Forty times a year a turbine casing needs the front half of its top, which carries one foot of each main bearing housing and half of the hood's joint. Measured from the shaft's middle, with x along the shaft, to the right as seen from the front, and y toward the front, its upper face lies in the shaft's plane; the walls below have their outer faces at x = ±360 and y = 520, the front one folding back at 22.5° from x = 107.4 with a 108 mm radius, the bearing troughs reach y = 130, and the hood's inside is 344 mm wide and reaches y = 362. The hood flange brings ten M12 bolts (x = ±205, ±123, ±41 at y = 398; x = ±205 at y = 276 and 154) and a 12 mm dowel at x = 0, y = 398; each housing, at x = ±300, brings two M16 bolts 40 mm apart at y = 156, a 10 mm dowel at y = 170 and up to 7.7 kN in the deck's plane, and a 36 mm port boss sits at x = 295, y = 325.

Bearings and hood both locate on this face, so it must be flat after the casing is welded. It is cut from S235 plate as a U round the hood's opening. After welding and stress relief the top is faced to 20 mm, and the bolt and dowel holes are made in the same setting.

The thickness serves the threads: 20 mm is 1.25 diameters for M16, so no nuts are needed inside the wet casing. Two M16 bolts at 60 kN each hold 2 × 60 × 0.15 = 18 kN by friction, more than the 7.7 kN from a housing, even if its other foot gave no help.

The outer edge follows the walls, including the folded front corner. The opening stops at y = 362 with 10 mm inner corners, and the legs end at y = 130 against the troughs. Dowel holes are 0.02 mm under size, so the pins stay in the deck when hood or rotor is lifted. Open upper edges are broken by 0.5 mm.

The model, in CadQuery:

```python
"""Front deck."""

import math
import cadquery as cq

PIN_TIGHT = 0.02
EDGE = 0.5  # cut edges that a hand meets are broken so much before painting
CASE_W = 720
CASE_L = 1040
DECK_T = 20
CORNER_R = 108
TROUGH_T = 10
PORT_D = 36
DECK_PORT = (295, -325)
HOOD_R, HOOD_W, HOOD_T = 370, 360, 8
HOOD_IN = HOOD_W / 2 - HOOD_T
HOOD_BOLT_X, HOOD_BOLT_Y, HOOD_BOLT_STEP = 205, 398, 122
HOOD_BOLTS = [(HOOD_BOLT_X * (0.4 * k - 1), HOOD_BOLT_Y) for k in range(6)] + [(x, HOOD_BOLT_Y - k * HOOD_BOLT_STEP) for x in (-HOOD_BOLT_X, HOOD_BOLT_X) for k in (1, 2)]
DOWEL_D = 12
LABYRINTH_R = 120
RUNNER_X = 85
BEARING_X = 300
FOOT_BOLTS = [(along, across) for along in (-20, 20) for across in (-156, 156)]
FOOT_DOWELS, FOOT_DOWEL_D = [(0, -170), (0, 170)], 10
JET_ANGLE, JET_REACH = 22.5, 555
FLANGE_T = 26
HOLDER_T = 14
RING_T = 26
RING_S = -FLANGE_T - HOLDER_T
CORNER_S = RING_S - RING_T

JET_SIN, JET_COS = math.sin(math.radians(JET_ANGLE)), math.cos(math.radians(JET_ANGLE))


def corner_y(x, s=CORNER_S):
    """The y at which the folded front wall's outer face crosses x; it stands square to the jet, at s along it."""
    return ((x - RUNNER_X) * JET_SIN - JET_REACH - s) / JET_COS


CORNER_X = RUNNER_X + (JET_REACH + CORNER_S - CASE_L / 2 * JET_COS) / JET_SIN


def free_edge(edge):
    """Whether an upper edge of the deck lies open: at its sides, or at its end beyond the hood."""
    center = edge.Center()
    return abs(center.x) > CASE_W / 2 - EDGE or abs(center.y) > HOOD_R + EDGE


def deck():
    """The front half of the casing's top, round the hood's opening. Its underside lies on z = 0, and the front is toward -y."""
    x, near, far = CASE_W / 2, -(LABYRINTH_R + TROUGH_T), -(HOOD_R - HOOD_T)
    plate = (
        cq.Workplane("XY")
        .polyline([
            (-x, near), (-x, -CASE_L / 2), (CORNER_X, -CASE_L / 2), (x, corner_y(x)), (x, near),
            (HOOD_IN, near), (HOOD_IN, far), (-HOOD_IN, far), (-HOOD_IN, near),
        ])
        .close()
        .extrude(DECK_T)
    )
    plate = plate.edges("|Z").edges(cq.selectors.NearestToPointSelector((CORNER_X, -CASE_L / 2, DECK_T / 2))).fillet(CORNER_R)
    plate = plate.edges("|Z").edges(cq.selectors.BoxSelector((-HOOD_IN - 1, far - 1, 0), (HOOD_IN + 1, far + 1, DECK_T))).fillet(10)
    plate = plate.faces(">Z").edges().filter(free_edge).chamfer(EDGE)

    return (
        plate.copyWorkplane(cq.Workplane("XY", origin=(0, 0, DECK_T)))
        .pushPoints([(u, -v) for u, v in HOOD_BOLTS]).hole(12)
        .pushPoints([(0, -HOOD_BOLT_Y)]).hole(DOWEL_D - PIN_TIGHT)
        .pushPoints([(at + u, v) for at in (-BEARING_X, BEARING_X) for u, v in FOOT_BOLTS if v < 0]).hole(16)
        .pushPoints([(at + u, v) for at in (-BEARING_X, BEARING_X) for u, v in FOOT_DOWELS if v < 0]).hole(FOOT_DOWEL_D - PIN_TIGHT)
        .pushPoints([DECK_PORT]).hole(PORT_D)
    )


result = deck()
```
